The blade frame of a scraper head rocks by ±10° on two short stub axles, one at each end.

- Each is fixed in a steel lug, 15.9 mm thick, with a reamed 25 mm hole. Only the lug's far side can take a fastener: a cap of 48 mm with an M12 bolt.
- On the near side turns a bronze bush of 30.00 mm bore, 40 mm long. It starts 0.5 mm from the lug and must not slide off.
- The axle goes in from the near side, through the bush.
- Normal load is up to 8.4 kN, centred on the bush. If the arm stalls against one end of a blade, about 40 kN.
- Grease is renewed only at overhaul, in salt water.
- Twelve a year.

With grease renewed so rarely, rust is what would seize this joint, so I turn the pin from stainless: 17-4 PH, from bar already aged to H1025, so that no heat treatment shifts its sizes. The running part is 29.85 mm in diameter and 41 mm long, under a 42 mm head that keeps the bush on with 1 mm of play.

Beyond a shoulder it steps down to 24.95 mm for the lug. This seat ends 0.5 mm short of the lug's far face, so the M12 bolt and cap pull the shoulder hard against the lug and the pin cannot rock. The blind thread is 24 mm deep.

In normal work the bending is 8.4 kN × 20.5 mm. That gives 68 MPa in the running part and 119 MPa at the seat, which even 316 would bear. The stall decides the steel: 40 kN gives over 300 MPa in the running part and about 570 MPa at the seat. 316 yields at about 200 MPa, so at the seat it would be overloaded almost three times, and the pin would bend and might break. 17-4 PH in this state yields at about 1000 MPa, 1.75 times the stall's stress. In salt water it pits sooner than 316, so the pins must be checked for pits at each overhaul.

The model, in build123d:

```python
"""Pivot pin, of 17-4 PH stainless aged to H1025. Its shoulder is drawn against the lug; z = 0 is the shoulder."""

import math
from build123d import *

T16 = 15.88
PITCH = {3: 0.5, 6: 1, 8: 1.25, 10: 1.5, 12: 1.75, 16: 2, 20: 2.5}
PIVOT_D = 30
BUSH_L = 40
ROD_PLAY = 0.15
PIVOT_SEAT = 25


def outline(*points, r=0, mode=Mode.ADD):
    """A polygon in the open sketch, its corners rounded by r."""
    face = Face(Wire.make_polygon(points))
    add(face.fillet_2d(r, face.vertices()) if r else face, mode=mode)


def blind_hole(d, depth, top=0.0, down=True):
    """In a turned piece's half section: a tapped hole, and its core drill's point."""
    way, core = (-1 if down else 1), (d - PITCH[d]) / 2
    drilled = depth + 3 * PITCH[d]
    outline((0, top), (d / 2, top), (d / 2, top + way * depth), (core, top + way * depth), (core, top + way * drilled),
            (0, top + way * (drilled + core / math.tan(math.radians(59)))), mode=Mode.SUBTRACT)


PIN_THREAD = 24

r, seat, under, end = (PIVOT_D - ROD_PLAY) / 2, PIVOT_SEAT / 2 - 0.025, BUSH_L + 1, 0.5 - T16
with BuildPart() as part:
    with BuildSketch(Plane.XZ):
        outline((0, end), (seat - 1, end), (seat, end + 1), (seat, 0), (r, 0), (r, under), (21, under), (21, under + 5), (20, under + 6), (0, under + 6))
        blind_hole(12, PIN_THREAD, end, down=False)
    revolve(axis=Axis.Z)

result = part.part
```
